Each small screw actuator in a robotic finger is closed at the rear by a cap, which also hinges it to the finger.

Datum: the rear hinge pin, 2.005 mm; x runs along the actuator.

- The case has a 13 mm bore that opens to 13.3 mm from x = 3 rearward. Its rim is rolled over the cap at x = 2.
- Holds a floating 5 x 8 x 2 ball bearing whose front face lies at x = 4.7.
- The stator leaves a 9.2 mm opening ahead of x = 3.6.
- Holds an M2 x 2 set screw on the axis, from x = 1.2 to 3.2, which takes pushes from the rotor.
- Lets eight fine leads out, 5.5 mm below the axis.
- Pull on the hinge pin: up to 190 N.
- Must stay within the 14 mm case and 2.5 mm behind the pin.
- 3,000 a year.

Turning suits a part whose bearing seat must run true with the case. It is made of stainless 304 from the bar, and the ears and lead notch are milled afterwards. A flange of 13.3 mm sits on the case's step; its rear edge is bevelled for the rolled rim.

A hub 9 mm across reaches into the stator's opening and holds the bearing, with a wall of 0.5 mm. The seat is 0.1 mm deeper than the bearing, so the bearing can float.

Behind the bearing the disc is only 0.5 mm thick, little more than one pitch of M2. A boss between the ears lengthens the thread to 1.3 mm, and still clears the hinge pin by 0.2 mm.

The two ears are 1.5 mm thick with a radius of 2 mm. Beside their holes they have 6 mm² in all, so 190 N gives 32 MPa. A notch 3.8 mm wide, open to the rim, lets the leads out.

The model, in CadQuery:

```python
"""Stepper cap."""

import cadquery as cq

PIN_RUN = 2.015
EAR_R = 2
LEAD_IN = 0.3
BOND_GAP = 0.02
BEARING_SLIP = 0.005
CAN_X = (3, 15)
CAN_BORE = 13
STEPPER_CAP_X, EAR_Y = 2, (2.7, 4.2)
CAP_SEAT_D, RIM_ROLL = 13.3, 0.4  # the cap lies on a step in the can, whose rim is rolled over it
ROTOR_BEARING = (5, 8, 2)
BEARING_RELIEF, BEARING_FLOAT = 0.2, 0.1
ROTOR_X = (4.7, 11.5)
THRUST_SCREW, CAP_BOSS_X = (2, 2), 1.2  # ISO 4026 M2x2, in the boss between the cap's ears
STATOR_X = 3.6
HUB_D = 9


def turned(*points):
    """Revolves a profile of (x, diameter) about x."""
    return cq.Workplane("XY").polyline([(x, d / 2) for x, d in points]).close().revolve(360, (0, 0, 0), (1, 0, 0))


def stepper_cap_blank():
    seat, face, plug, shoulder = ROTOR_BEARING[1] + BEARING_SLIP, ROTOR_X[0], CAN_BORE - BOND_GAP, CAN_X[0]
    floor, relief, rim = face - ROTOR_BEARING[2] - BEARING_FLOAT, face - ROTOR_BEARING[2] - BEARING_RELIEF, CAP_SEAT_D
    return turned(
        (STEPPER_CAP_X, 0), (STEPPER_CAP_X, rim - RIM_ROLL), (STEPPER_CAP_X + RIM_ROLL, rim), (shoulder, rim),
        (shoulder, plug), (STATOR_X - 0.3, plug), (STATOR_X - 0.1, plug - 0.4), (STATOR_X - 0.1, HUB_D),
        (face, HUB_D), (face, seat + LEAD_IN), (face - LEAD_IN, seat), (floor, seat),
        (floor, 6.5), (relief, 6.5), (relief, 0),
    )


ear = (
    cq.Workplane("XY")
    .box(EAR_R + STEPPER_CAP_X, EAR_Y[1] - EAR_Y[0], 2 * EAR_R, centered=(False, False, True))
    .translate((-EAR_R, EAR_Y[0], 0))
    .edges("|Y and <X")
    .fillet(EAR_R - 0.1)
)
boss = (
    cq.Workplane("XY")
    .box(STEPPER_CAP_X - CAP_BOSS_X, 2 * EAR_Y[0], 2 * EAR_R, centered=(False, True, True))
    .translate((CAP_BOSS_X, 0, 0))
)
thrust_hole = (
    cq.Workplane("YZ", origin=(CAP_BOSS_X, 0, 0))
    .circle(THRUST_SCREW[0] / 2)
    .extrude(ROTOR_X[0] - CAP_BOSS_X)
)
pin_hole = cq.Workplane("XZ").circle(PIN_RUN / 2).extrude(20, both=True)

# way out for the leads
lead_top = -HUB_D / 2 - 0.05
lead_slot = (
    cq.Workplane("YZ")
    .center(0, (lead_top - 10) / 2)
    .rect(2 * 1.9, lead_top + 10)
    .extrude(10)
    .edges("|X")
    .fillet(1.05)
)

result = (
    stepper_cap_blank()
    .union(ear)
    .union(ear.mirror("XZ"))
    .union(boss)
    .cut(thrust_hole)
    .cut(pin_hole)
    .cut(lead_slot)
)
```
